A 3.2 kg plug-in power supply needs a handle that pushes it home over the last 5 mm, against 96 N, and then serves for pulling it out. Measure from the pivot axis, forward and up.

The case is 102 mm wide, but the front panel that carries the pivots only 95. The pivots are rivets with a 4.3 mm shoulder and a 6 mm countersunk head. The bay's roof is 9.5 up and ends in a lip, 5 to 7 mm front to back and 2 mm or more high; its back face is 1.9 forward when seated. Raised 70°, the handle must let the module slide in, start turning when it meets the lip, and stop on case ledges 9 to 13 behind the axis and 0.1 to 1.5 up.

The panel's face is 7 forward, and its upright corners are rounded to 2.7 mm. Shut, the handle rests on a post ending 25.5 forward, 23.6 down, where a captive screw's ferrule needs a 5.6 mm hole. Hand load 70 N; at most 60 N to seat. 100,000 a year.

A straight push would take 96 N, so this is a lever: a one-piece bail with a cam tooth on each arm. The tooth bears 10.8 mm from the axis and the bar's middle is 35 mm away, which brings the hand's share to about 30 N before friction.

Each side has 3.5 mm of room, so I use 3 mm S355, stamped, tumbled and painted. The 4.6 mm pivot holes leave room for paint.

The teeth reach 12 mm and are undercut by 25°, so only their round noses push on the lip. A shorter heel, 11 mm, sits 70° round on the right arm; it stands up when the handle is raised, and meets the lip first.

From the arms the bar runs forward to the post, leaning inwards by 35°, which leaves 18.5 mm for fingers. It is 8 mm high and widens to an eye round the ferrule. With 70 N square to the lever, simply supported, bending gives 92 + 42 = 134 MPa, well under 355.

The part in CadQuery (millimetres):

```python
"""Handle. A bail about its pivot axis. Heel and tooth straddle the bay's lip, a strip of its roof 5 to 7 mm wide, like two teeth of a pinion."""

import math
import cadquery as cq

W = 102
FACE_Y = 579
BEZEL_T = 1.5
GRILLE_PITCH = 6.5
GRILLE_Z = 20.9
PIVOT_Y, PIVOT_Z, BOSS_R = 572, 31.5, 7.8
HANDLE_T, HANDLE_R, SWING = 3, 2.5, 70
TOOTH_R, TOOTH_BACK, TOOTH_TIP = 12, 3, 5.6  # the cam tooth's tip and upright back, from the pivot, and its width
UNDERCUT = 25  # only the tooth's round nose bears on the bay's lip, so that it pushes straight and does not wedge
HEEL_R = 11  # on the right arm; it meets the bay's lip and starts the handle
BAR_Z, BAR_H = 5, 8
POST_L, BOW = 20, 35  # the bar bows out at this angle and shuts on a tapped post, which leaves room for fingers
BAR_Y = FACE_Y - BEZEL_T + POST_L
LOCK_Z = GRILLE_Z - 2 * GRILLE_PITCH
FERRULE_D = 5.6
EYE_R = 7.2
RIVET_HEAD = 6
PIVOT_HOLE = 4.6


def cam_tooth(reach):
    nose, root = TOOTH_TIP - TOOTH_BACK, BOSS_R - 2
    return (
        cq.Workplane("YZ")
        .polyline([
            (-TOOTH_BACK, root),
            (nose - (reach - root) * math.tan(math.radians(UNDERCUT)), root),
            (nose, reach),
            (-TOOTH_BACK, reach),
        ])
        .close()
        .extrude(HANDLE_T)
        .edges("|X and >Z")
        .fillet(1.2)
    )


x, face, low = W / 2 - HANDLE_T / 2, BAR_Y - PIVOT_Y, BAR_Z - PIVOT_Z
y, front, knee = face + HANDLE_T / 2, 4, 5.8
grip = x - (y - knee) * math.tan(math.radians(BOW))


def bow(out):
    """The area within the bar's middle line, grown by out, as a block of the bar's height."""
    side_x, top_y = x + out, y + out
    knee_y = knee + out * math.tan(math.radians(BOW / 2))
    grip_x = grip + out * math.tan(math.radians((90 - BOW) / 2))
    return (
        cq.Workplane("XY", origin=(0, 0, low))
        .polyline([
            (-side_x, 0), (-side_x, knee_y), (-grip_x, top_y),
            (grip_x, top_y), (side_x, knee_y), (side_x, 0),
        ])
        .close()
        .extrude(BAR_H)
        .edges("|Z and (not <Y)")
        .fillet(HANDLE_R + HANDLE_T / 2 + out)
    )


handle = bow(HANDLE_T / 2).cut(bow(-HANDLE_T / 2))

for side in (-1, 1):
    arm = (
        cq.Workplane("YZ")
        .polyline([(-5.5, low), (front, low), (front, low + BAR_H + 3), (BOSS_R - 0.2, -1.5), (-5.5, 0)])
        .close()
        .extrude(HANDLE_T)
        .edges("|X").edges("<Z").edges("<Y")
        .fillet(3)
        .union(cq.Workplane("YZ").circle(BOSS_R).extrude(HANDLE_T))
        .union(cam_tooth(TOOTH_R))
    )
    if side > 0:
        arm = arm.union(cam_tooth(HEEL_R).rotate((0, 0, 0), (1, 0, 0), -SWING))
    arm = (
        arm.edges("|X")
        .filter(lambda e: e.Center().z > 1 and math.hypot(e.Center().y, e.Center().z) < BOSS_R + 0.1)
        .fillet(1)
    )
    handle = handle.union(arm.translate((side * x - HANDLE_T / 2, 0, 0)))

# the bar's eye for the thumb screw
eye = cq.Workplane("XZ", origin=(0, face, LOCK_Z - PIVOT_Z))
handle = handle.union(eye.circle(EYE_R).extrude(-HANDLE_T))
bore = cq.Workplane("XZ", origin=(0, face, LOCK_Z - PIVOT_Z)).circle(FERRULE_D / 2).extrude(-HANDLE_T)
handle = handle.cut(bore)

for outside in ("<X", ">X"):
    handle = (
        handle.faces(outside)
        .workplane(origin=(0, 0, 0))
        .cskHole(PIVOT_HOLE, RIVET_HEAD + 0.4, 90, depth=HANDLE_T)
    )

result = handle
```
